Design the pivot pin on which a robot's levelling rod swings. It is held at one end only.

Datum: the outer face of a cast boss, z = 0.
1. The boss has a 30 mm bore, 34 mm long, and four M5 threads on a 43 mm circle in the face z = 0.
2. Two ball bearings, 25 × 52 × 15, sit on the pin side by side from z = 44 to z = 74. Their inner rings slide on and are clamped by an end washer, 6 mm thick, with an M8 × 25 countersunk screw.
3. The rod may push with 18.2 kN across the pin, midway along the bearings, when the arm is driven into a stop. The pin must not take a set.
4. It has to come out again for a bearing change.

Indoors. Four per robot, so 1,200 a year.

The pin is a short cantilever. At the boss's mouth the lever is 25 mm, and 18.2 kN gives 455 N m, or 172 MPa in the 30 mm shank. At the bearing shoulder it is 15 mm and 273 N m, or 178 MPa in the 25 mm journal. The two steps are nearly equally loaded. 42CrMo4, used as sold, leaves a wide margin for a blow, and needs no hardening because the bearings' rings don't turn on it.

It is turned in one piece and blackened. A head 56 mm across and 8 mm thick takes the four M5 screws, so the pin pulls out once they and the end washer are off. The shank is 0.04 mm under its bore. The journal is drawn at 24.98 mm and may be up to 24.99, so that the rings slide on: a bearing's bore may be up to 0.01 mm under 25, and on a journal of 25.00 mm a ring could need pressing on and pulling off. The shoulder stands at 44 mm, and the journal ends at 73.5, half a millimetre short of the bearings, so that the washer clamps the rings and not the pin. The M8 thread is 22 mm deep.

The part in CadQuery (millimetres):

```python
"""Rod pin."""

import math
import cadquery as cq

PLAY = 0.04
SLIDE = 0.02
PITCHES = {3: 0.5, 4: 0.7, 5: 0.8, 6: 1, 8: 1.25, 10: 1.5, 12: 1.75, 16: 2}
TAP_DRILLS = {3: 2.5, 4: 3.3, 5: 4.2, 6: 5, 8: 6.8, 10: 8.5, 12: 10.2, 16: 14}
CLEARANCES = {3: 3.4, 4: 4.5, 5: 5.5, 6: 6.6, 8: 9, 10: 11, 12: 13.5, 16: 17.5}
EYE_BEARING = (25, 52, 15)  # ball bearing 6205-2RS 25x52x15, sealed and greased for life
EYE_JOURNAL = EYE_BEARING[0] - SLIDE  # +0.01/0: the inner rings slide on, and their bores may be 0.01 under size
EYE_LIP = (44, 6)
EYE_GAP = 4
BOSS_LENGTH = 34
PIN_HEAD, PIN_SHANK, PIN_HOLES, PIN_SCREW = (56, 8), 30, (43, 4), (5, 20)
EYE_WASHER, EYE_WASHER_SCREW = (32, 6), (8, 25)  # ISO10642 screw


def thread_depth(screw, grip):
    size, length = screw
    return math.ceil(length - grip + 2 * PITCHES[size])


def pilot_depth(size, depth):
    return math.ceil(depth + 2 * PITCHES[size])


def tapped(origin, size, depth):
    """Threads to depth, coarse; the tap drill goes two pitches deeper."""
    core, deep = TAP_DRILLS[size] / 2, pilot_depth(size, depth)
    return (
        cq.Workplane("XZ", origin=origin)
        .polyline([(0, 0), (size / 2, 0), (size / 2, -depth), (core, -depth), (core, -deep), (0, -deep - 0.364 * core)])
        .close()
        .revolve(360, (0, 0), (0, 1))
    )


def shaft(diameter):
    return (diameter - PLAY) / 2


PIN_LENGTH = BOSS_LENGTH + EYE_GAP + EYE_LIP[1]
PIN_END = PIN_LENGTH + 2 * EYE_BEARING[2] - 0.5

head = (
    cq.Workplane("XY")
    .circle(PIN_HEAD[0] / 2)
    .extrude(-PIN_HEAD[1])
    .faces("<Z").edges().chamfer(1)
    .faces(">Z").edges().chamfer(0.5)
    .cut(
        cq.Workplane("XY")
        .polarArray(PIN_HOLES[0] / 2, 0, 360, PIN_HOLES[1])
        .circle(CLEARANCES[PIN_SCREW[0]] / 2)
        .extrude(-PIN_HEAD[1])
    )
)
shank = cq.Workplane("XY").circle(shaft(PIN_SHANK)).extrude(PIN_LENGTH).faces(">Z").edges().chamfer(0.5)
journal = (
    cq.Workplane("XY", origin=(0, 0, PIN_LENGTH))
    .circle(EYE_JOURNAL / 2)
    .extrude(PIN_END - PIN_LENGTH)
    .faces(">Z").edges().chamfer(1)
)

pin = (
    head.union(shank)
    .union(journal)
    .cut(tapped((0, 0, PIN_END), EYE_WASHER_SCREW[0], thread_depth(EYE_WASHER_SCREW, EYE_WASHER[1])))
)

result = pin
```
